- Upper seat for an opening spring in a vacuum circuit breaker. It sits between the two plates of a rocking lever and passes the spring's push into both.
- Datum: the lever's pivot axis, breaker open. The seat faces down and lies level, 27 mm above the axis. The spring stands upright, 78 mm in front of it.
- Lever plates: 5 mm steel, inner faces 23.5 mm apart, with the spring midway.
- Spring: 22 mm outside, 3.2 mm wire, plain closed end. Nothing else holds its top.
- Motion: as the breaker closes, the lever turns 10°. The seat tilts with it, and moves 14 mm down and 3.5 mm forward, while the spring's foot stays put.
- Load: 0.21 kN open, rising to 0.51 kN closed.
- Indoors, up to 40 °C.
- 6,000 a year, three in each breaker.

The seat tilts 10° and moves forward under load, so the spring needs more than a flat face. A 14.5 mm spigot stands in its bore of 22 − 2 × 3.2 = 15.6 mm, with 0.55 mm clear all round. At 6 mm it reaches well past the spring's closed end turn, and a 1 mm chamfer leads the spring on.

The block above it is 23.5 mm square. That fills the gap between the plates, so it can be welded to both, and the 22 mm spring bears on it all round.

It is 8 mm thick. As a beam between the plates it sees 510 × 23.5 / 4 = 3.0 N m, which over 23.5 × 8² / 6 = 251 mm³ is 12 MPa. Mild steel S235 is ample, and welds well.

The square is cut by laser from plate and the spigot turned on it, so that block and spigot are one piece. Zinc plating protects it, and is done once the lever is welded: zinc in the joint would give off harmful fumes and make the welds porous.

The model, in FreeCAD:

```python
"""Spring bridge, with the breaker open and z up. The origin is the middle of the seat's face, 27 above the lever's pivot axis and 78 in front of it."""

import FreeCAD as App
import Part
from FreeCAD import Vector

CHEEK_X = 11.75
SPIGOT_D, SPIGOT_L = 14.5, 6
lead = 1

bridge = Part.makeBox(2 * CHEEK_X, 2 * CHEEK_X, 8, Vector(-CHEEK_X, -CHEEK_X, 0))

# spigot with a chamfered end, reaching 2 into the block
tip = Part.makeCone(SPIGOT_D / 2 - lead, SPIGOT_D / 2, lead, Vector(0, 0, -SPIGOT_L))
spigot = Part.makeCylinder(SPIGOT_D / 2, SPIGOT_L - lead + 2, Vector(0, 0, -SPIGOT_L + lead))

result = bridge.fuse(spigot.fuse(tip)).removeSplitter()
Part.show(result)
```
